This plate carries the four pins with which a robot's locating frame enters a workpiece. Seen from the front and measured in millimetres from the frame's axis, the pins stand at (190, 240), (−95, 185), (−190, −240) and (95, −185), each with a foot 44 mm across and an M12 thread for a screw from behind; a mild steel tube, 140 mm outside and 132 mm inside, meets the back of the plate on the axis, and a steel strut 20 mm across meets it at (−78, 152). Any one pin may be pushed with 500 N along the axis. Weight counts against the robot's payload, the hall is dry, and 800 are wanted each year.

The pins lie up to 306 mm out, and a full plate that size would be mostly dead weight. I cut a star from 12 mm S235 by laser, where the outline costs little and the 13.5 mm pin holes come with it.

Two bars, 46 and 52 mm wide, cross on the axis and join opposite pins. The wider one also carries the strut. The longest arm stands out 236 mm past the tube: 500 N makes 118 N m on 1,104 mm³, or 107 MPa, without help from the braces. Each pin gets a round pad 64 mm across, 10 mm wider than its foot all round.

The middle is a disc 170 mm across, which leaves 15 mm outside the tube for a fillet weld. A 100 mm hole takes out weight there. A fifth arm ends in a plain pad at (225, −15), and three 22 mm braces tie the arms together.

CAD program (FreeCAD, mm):

```python
"""Gripper spider."""

import math
import FreeCAD as App
import Part
from FreeCAD import Vector

CLEAR = {12: 13.5}
t = 12
head_d = 180
tips = [(190, 240), (-95, 185), (-190, -240), (95, -185)]
nose = (225, -15)


def holes(places, d):
    """Round holes through the plate."""
    return [Part.makeCylinder(d / 2, t + 2, Vector(x, y, -1)) for x, y in places]


a, b, c, d = tips
bars = [(a, c, 46), (b, d, 52), ((0, 0), nose, 36), ((0.7 * a[0], 0.7 * a[1]), nose, 22), ((0.8 * d[0], 0.8 * d[1]), nose, 22),
        ((0.8 * c[0], 0.8 * c[1]), (0.6 * d[0], 0.6 * d[1]), 22)]

spider = Part.makeCylinder(head_d / 2 - 5, t)
pieces = []
for (x0, y0), (x1, y1), wide in bars:
    bar = Part.makeBox(math.hypot(x1 - x0, y1 - y0), wide, t, Vector(0, -wide / 2, 0))
    bar.rotate(Vector(0, 0, 0), Vector(0, 0, 1), math.degrees(math.atan2(y1 - y0, x1 - x0)))
    bar.translate(Vector(x0, y0, 0))
    pieces.append(bar)
for x, y in tips + [nose]:
    pieces.append(Part.makeCylinder(32, t, Vector(x, y, 0)))
spider = spider.multiFuse(pieces).removeSplitter()
spider = spider.cut(holes([(0, 0)], 100) + holes(tips, CLEAR[12])).removeSplitter()

result = spider
Part.show(result)
```
